We need the piece that stays on the concrete when a robot arm is exchanged. Take the middle of its top face as datum.

The arm's foot is 810 mm square. It has holes for eight M20 bolts at (±335, ±240) and (±240, ±335). The bolts reach 24 mm below the foot. Two 12 mm dowels at (-280, -280) and (280, 280) stand 22 mm deep in your piece.

The worst load is a full-speed hit on an end stop. It tips the foot with 47 kN m in any direction, or twists it with 51 kN m about the vertical. The hall uses M20 floor anchors and M24 lifting eyes.

You have 1.5 m square of floor. Expect dust, spatter and boots. 300 a year.

Tipping decides the size. On a 1,350 mm square, the anchors of one edge row stand 1,305 mm from the opposite edge. If only the two corner anchors held, each would see 47 / 1.305 / 2 = 18 kN. Six 22 mm holes at x = ±600 and y = -630, 0 and 630 take the anchors, clear of the foot.

The plate is 30 mm thick, which gives the M20 bolts a thread 1.5 diameters long, of which they fill 24 mm, without nuts underneath. The dowel holes are reamed 23 mm deep and stay blind. Four M24 threads at (±225, ±630) take lifting eyes, outside the foot. A DIN 580 eye has a 36 mm shank, so with the plate on the floor it meets the concrete while its collar is still 6 mm up. An 8 mm steel ring goes under each collar, so that it seats.

S235 is enough, since thickness and not strength rules. A plasma cuts the outline, the holes are drilled in a jig, and paint keeps rust off. The upper edge has a 1 mm chamfer for hands and boots.

CAD program (CadQuery, mm):

```python
"""Floor plate. z = 0 is its underside; the brief's datum, the middle of the top face, lies at z = 30."""

import cadquery as cq

EDGE_BREAK = 0.4
CLEAR = {3: 3.4, 4: 4.5, 5: 5.5, 6: 6.6, 8: 9, 10: 11, 12: 13.5, 16: 17.5, 20: 22}
PLATE, PLATE_THICK, PLATE_CORNER, PLATE_EDGE = 1350, 30, 10, 1
ANCHORS = [(x, y) for x in (-600, 600) for y in (-630, 0, 630)]
PLATE_EYES = [(x, y) for x in (-225, 225) for y in (-630, 630)]
FOOT_BOLTS = [(sx * a, sy * b) for sx in (-1, 1) for sy in (-1, 1) for a, b in ((335, 240), (240, 335))]  # 8 x M20, tapped through
FOOT_DOWELS = [(-280, -280), (280, 280)]
FOOT_DOWEL = (12, 50)
FOOT_DOWEL_SUNK = 22


def make_floor_plate():
    plate = (
        cq.Workplane("XY")
        .box(PLATE, PLATE, PLATE_THICK, centered=(True, True, False))
        .edges("|Z").fillet(PLATE_CORNER)
        .faces(">Z").edges().chamfer(PLATE_EDGE)
    )
    return (
        plate.faces(">Z").workplane(origin=(0, 0, PLATE_THICK))
        .pushPoints(ANCHORS).hole(CLEAR[20])
        .pushPoints(FOOT_BOLTS).hole(20)
        .pushPoints(PLATE_EYES).cskHole(24, 24 + 2 * EDGE_BREAK, 90)
        .pushPoints(FOOT_DOWELS).hole(FOOT_DOWEL[0], FOOT_DOWEL_SUNK + 1)
    )


result = make_floor_plate()
```
